Cables leave the hollow shaft of a turning robot joint and pass over a round circuit board. They must be held there, so that their twist never reaches a plug.

Datum: the joint's axis, and a plane 6 mm above the board.

- Two M2.5 socket screws go down through that plane at x = ±27, y = 0, with their heads on top. Round each, a spacer 5 mm across stands on the board and ends in the plane.
- The cables run along the axis, within 13 mm of it and below y = 6.5.
- A nylon tie, 3.6 mm wide, holds them 4.5 to 8.1 mm above the plane. It must not slip off.
- Plugs on the board, at 32.5 mm radius and at 45°, 135°, 225°, 270° and 315°, stay reachable from above.
- The harness is laid in with its connectors on.
- Three joints of each arm use it: 6,000 a year.

The tie needs a post beside the cables, and the screws are 54 mm apart, so the part is a yoke with a tongue bent up from it. It is cut by laser from 2 mm galvanised steel and bent once.

The yoke passes round the cables on one side only and stays open toward −y, so the harness can be laid in sideways. Its legs stand 23 mm from the axis, well outside the 13 mm that the cables need. Its back edge, at y = 19, stays 4 mm from the middle of the plugs at 45° and 135°, and its outer corners are cut off on a slant, which leaves room at the plugs' outer sides.

The tongue is 6 mm wide and its face lies at y = 6.5, right beside the cables. It rises to 12 mm. The top 3 mm widens to a 10 mm head, whose underside is 0.9 mm above the tie, so the tie cannot slide off. The bend has a 2 mm inside radius, equal to the sheet. Tumbling takes off the burrs.

The part in build123d (millimetres):

```python
"""Harness anchor large. Its tongue stands up beside the bundle, and the tongue's head keeps the tie on."""

import math
from dataclasses import dataclass
from build123d import *

CLEARANCE = {2: 2.4, 2.5: 2.9, 3: 3.4, 4: 4.5, 5: 5.5, 6: 6.6, 8: 9}


@dataclass(frozen=True)
class Bolts:
    """A circle of socket screws: thread, length, number of places, circle, the angle of the first, and the places that stay empty."""

    m: float
    length: float
    count: int
    circle: float
    start: float = 0
    empty: tuple = ()

    @property
    def points(self):
        return [polar(self.circle / 2, self.start + 360 * k / self.count) for k in range(self.count) if k not in self.empty]

    @property
    def name(self):
        return f"Screw M{self.m}x{self.length}"


def polar(radius, angle):
    return radius * math.cos(math.radians(angle)), radius * math.sin(math.radians(angle))


AMPLIFIERS = {"large": (76, 36, Bolts(2.5, 16, 2, 54)), "small": (44, 17, Bolts(2, 16, 2, 32))}  # outside, bore, screws
ANCHOR_T = 2
ANCHOR_LUG = 4
ANCHOR_SPINE = (11.5, 19)  # from the axis
TONGUE_Y, TONGUE_W, TONGUE_H, TONGUE_HEAD = 6.5, 6, 12, (10, 3)


def anchor_outline(kind):
    """The flat part of a harness anchor: a yoke round the bundle."""
    bolts, (near, far), lug = AMPLIFIERS[kind][2], ANCHOR_SPINE, ANCHOR_LUG
    inner, outer = bolts.circle / 2 - lug, bolts.circle / 2 + lug
    half = [(inner, near), (inner, -lug), (outer, -lug), (outer, near - 1), (inner, far)]
    with BuildSketch(mode=Mode.PRIVATE) as outline:
        Polygon(*half, *((-x, y) for x, y in half[::-1]), align=None)
        fillet(outline.vertices(), 2)
        with Locations(*bolts.points):
            Circle(CLEARANCE[bolts.m] / 2, mode=Mode.SUBTRACT)
    return outline.sketch


kind = "large"

t, (head_w, head_h) = ANCHOR_T, TONGUE_HEAD
with BuildPart() as part:
    extrude(anchor_outline(kind), t, dir=(0, 0, 1))
    with BuildSketch(Plane.YZ):
        with BuildLine():
            FilletPolyline((ANCHOR_SPINE[0], t / 2), (TONGUE_Y + t / 2, t / 2), (TONGUE_Y + t / 2, TONGUE_H), radius=1.5 * t)
        trace(line_width=t)
    extrude(amount=TONGUE_W / 2, both=True)
    with Locations((0, TONGUE_Y + t / 2, TONGUE_H - head_h / 2)):
        Box(head_w, t, head_h)

result = part.part
```
